Above the motor of a robot joint, one part must take the heat of the drive board into the housing and carry several small devices. The datum is the joint's axis and the plane of four housing towers' tips; angles start at the cable port.

- Towers: M3 studs on Ø100 at 45°, 135°, 225° and 315°, with a Ø94 register bored 1.5 deep inside the tips
- Below: a spinning hub up to 1.7 mm under the plane
- Above: the board's hot area, 16 x 44 mm, centred 24 mm toward the port
- Ball bearing 24 x 5, its lower face 0.2 mm under the plane
- Solenoid with M6 nose: radius 45, at 90°
- Motor sensor, hung below: radius 23.5, at 180°; two M2 screws 11 apart; its plug passes Ø5.5
- Encoder bracket: radius 38, at 270°; two M2.5, 16 apart
- Wire guard: two M2.5, 18 apart, 40 mm toward the port
- Wires rise 50.5 mm from the axis at the port
- Housing rim and cap inside: Ø111

Heat has to spread from one patch to four towers, so the part is a full aluminium plate, Ø109 and 4 mm thick. It is cut from 5052-H32 sheet, and the two fits are milled.

The bearing must run true to the motor, and studs in clearance holes can't ensure that. So the underside has a Ø93.96 pilot, 1 mm high, which drops into the towers' register with 0.04 mm of play. It stays 0.7 mm above the spinning hub. The bearing is pressed in from above, onto a shoulder 0.8 mm thick and 1.2 mm wide that sets its height.

At the port the disc ends in a flat 46 mm from the axis, which leaves over 3 mm to the rising wires. Solenoid, encoder bracket and guard screw into threads in the plate, so they need no nuts underneath. The sensor hangs on two screws from above, through Ø2.4 holes.

CAD program (OpenSCAD, mm):

```openscad
// Large cooling plate. z = 0 is the pilot's underside, 1 mm below the plane of the towers' tips; x points to the cable port.

$fn = 192;
eps = 0.01;

r = 58;
post_r = 50;
posts = [45, 135, 225, 315];

// Motor, shafts and brake
rear_bearing = [15, 24, 5];
magnet_r = 20;
pin_r = 45;
pin_at = 90;

// Encoders, board and wires
disc_r = 32;
head_at = 270;
sensor_at = 180;
flat = 46;

PLAY = 0.04;
SEAT = 0.01;
TOWER_WALL = 3;
WIRE_GUARD_SCREW_IN = 6;
WIRE_GUARD_SCREWS_APART = 18;
PLATE_T = 4;
PLATE_GAP = 3.5;
PLATE_PILOT = 1;
PLATE_SHOULDER = 0.8;
SHOULDER_W = 1.2;
HEAD_SCREW_OUT = 6;
HEAD_SCREWS_APART = 16;
SENSOR_D = 6;
SENSOR_SCREWS_APART = 11;
LEAD_HOLE = 5.5;
CLEARANCE_2 = 2.4;
CLEARANCE_3 = 3.4;

seat = (rear_bearing[1] - SEAT) / 2;
pilot = post_r - TOWER_WALL - PLAY / 2;

// A place on a circle about z, with its x pointing outward.
module polar(r, degrees) {
    rotate(degrees) translate([r, 0, 0]) children();
}

module sensor_place() {
    polar(magnet_r + 0.5 + SENSOR_D / 2, sensor_at) children();
}

module head_place() {
    polar(disc_r + HEAD_SCREW_OUT, head_at) children();
}

module pair(apart) {
    for (side = [-1, 1])
        translate([0, side * apart / 2, 0]) children();
}

module hole(d) {
    translate([0, 0, -eps]) cylinder(d = d, h = PLATE_T + 2 * eps);
}

// Round, with a flat at the port, past which the wires rise.
module plate_blank() {
    offset(r = 3) offset(delta = -3)
        intersection() {
            circle(r - PLATE_GAP);
            translate([flat - 2 * r, -r]) square(2 * r);
        }
}

module cooling_plate_holes() {
    for (a = posts)
        polar(post_r, a) hole(CLEARANCE_3);
    polar(pin_r, pin_at) hole(6);
    sensor_place() {
        hole(LEAD_HOLE);
        pair(SENSOR_SCREWS_APART) hole(CLEARANCE_2);
    }
    head_place() pair(HEAD_SCREWS_APART) hole(2.5);
    translate([flat - WIRE_GUARD_SCREW_IN, 0, 0])
        pair(WIRE_GUARD_SCREWS_APART) hole(2.5);
}

module pilot_cut() {
    rotate_extrude()
        polygon([
            [pilot - 0.3 - eps, -eps],
            [pilot, 0.3],
            [pilot, PLATE_PILOT],
            [r, PLATE_PILOT],
            [r, -eps]
        ]);
}

module bearing_seat() {
    rotate_extrude()
        polygon([
            [0, -eps],
            [seat - SHOULDER_W, -eps],
            [seat - SHOULDER_W, PLATE_SHOULDER],
            [seat, PLATE_SHOULDER],
            [seat, PLATE_T - 0.3],
            [seat + 0.3 + eps, PLATE_T + eps],
            [0, PLATE_T + eps]
        ]);
}

difference() {
    linear_extrude(PLATE_T) plate_blank();
    pilot_cut();
    bearing_seat();
    cooling_plate_holes();
}
```
